- First gear on the servo motor of a large robot joint.
- Motor shaft: Ø24, with a shoulder 36 mm from its end and an 8 mm key to DIN 6885. 24 N m rated, 62 N m peak, both ways, to 4,000 rpm.
- Mating gear: 92 teeth, module 2, 20° pressure angle, straight, 22 mm wide. Its face away from the motor is level with the shaft's end; its axis is 114 mm from the motor's.
- The pinion goes in with the motor, through a Ø51 bore.
- Runs in grease, in a closed case.
- It must not creep along the shaft.
- 800 a year.

The centre distance settles the teeth: 2 x 114 / 2 - 92 = 22. Their tips reach Ø48, which passes the 51 mm bore.

At peak torque the tooth force is 62 / 0.022 = 2.8 kN. Over a 22 mm face that bends the root with about 2,800 / (22 x 2 x 0.33) = 193 MPa. 42CrMo4 bears this, and hardened teeth resist wear. Each tooth is thinned by 0.08 mm for running play.

The keyway's corners leave 3.7 mm of metal under the tooth roots. Behind the teeth a Ø36 hub, 14 mm long, brings the length to the shaft's 36 mm, so the pinion seats on the shoulder. An M6 set screw in the hub, a quarter turn from the key, stops it from creeping.

The hub is smaller than the tooth roots, so the hob runs out freely over it. The blank is turned, the keyway broached and the teeth hobbed.

The part in CadQuery (millimetres):

```python
"""Main pinion."""

import math
import cadquery as cq

LEAD_IN = 0.5
PINION_HUB = 14
PRESSURE_ANGLE = 20
BACKLASH = 0.04

module, pinion_teeth, face = 2, 22, 22
shaft, key = 24, (8, 3)


def polar(radius, angle):
    return radius * math.cos(math.radians(angle)), radius * math.sin(math.radians(angle))


def half_tooth(module, teeth, radius, play):
    """Half the angle that an involute tooth fills at this radius."""
    pressure = math.radians(PRESSURE_ANGLE)
    base, thick = module * teeth / 2 * math.cos(pressure), module * math.pi / 2
    involute = lambda a: math.tan(a) - a
    return (thick - play) / (module * teeth) + involute(pressure) - involute(math.acos(min(base / radius, 1)))


def toothed_rim(module, teeth, root, tip, play):
    """The outline of all teeth between these two radii; a tooth stands on +x."""
    start = module * teeth / 2 * math.cos(math.radians(PRESSURE_ANGLE))
    flank = [(r, math.degrees(half_tooth(module, teeth, r, play))) for r in (root, start, (start + tip) / 2, tip)]
    rim = cq.Workplane("XY")
    for k in range(teeth):
        turn = k * 360 / teeth
        right = [polar(r, turn - a) for r, a in flank]
        left = [polar(r, turn + a) for r, a in flank]
        rim = rim.lineTo(*right[0]) if k else rim.moveTo(*right[0])
        rim = (
            rim.lineTo(*right[1])
            .threePointArc(right[2], right[3])
            .lineTo(*left[3])
            .threePointArc(left[2], left[1])
            .lineTo(*left[0])
        )
    return rim.close()


bore_r = shaft / 2
hub_r = module * (pinion_teeth - 4) / 2
tip_r = module * (pinion_teeth + 2) / 2
end = face + PINION_HUB

blank = (
    cq.Workplane("XZ")
    .polyline([
        (bore_r, LEAD_IN),
        (bore_r + LEAD_IN, 0),
        (tip_r - LEAD_IN, 0),
        (tip_r, LEAD_IN),
        (tip_r, face - LEAD_IN),
        (tip_r - LEAD_IN, face),
        (hub_r, face),
        (hub_r, end - LEAD_IN),
        (hub_r - LEAD_IN, end),
        (bore_r + LEAD_IN, end),
        (bore_r, end - LEAD_IN),
    ])
    .close()
    .revolve(360, (0, 0, 0), (0, 1, 0))
)

# The hub is slimmer than the root circle, so the teeth can run the full length
root, tip = module * (pinion_teeth / 2 - 1.25), module * (pinion_teeth / 2 + 1.1)
teeth = toothed_rim(module, pinion_teeth, root, tip, BACKLASH * module).extrude(end)
gear = blank.intersect(teeth)

# Keyway to DIN 6885
keyway = cq.Workplane("XY").box(bore_r + key[1] + 0.3, key[0], end, centered=(False, True, False))
gear = gear.cut(keyway)

# Tapped hole through the hub, onto the key-free side of the bore
screw_hole = (
    cq.Workplane("XZ", origin=(0, -hub_r, face + PINION_HUB / 2))
    .circle(6 / 2)
    .extrude(-(hub_r - bore_r + 1))
)
result = gear.cut(screw_hole)
```
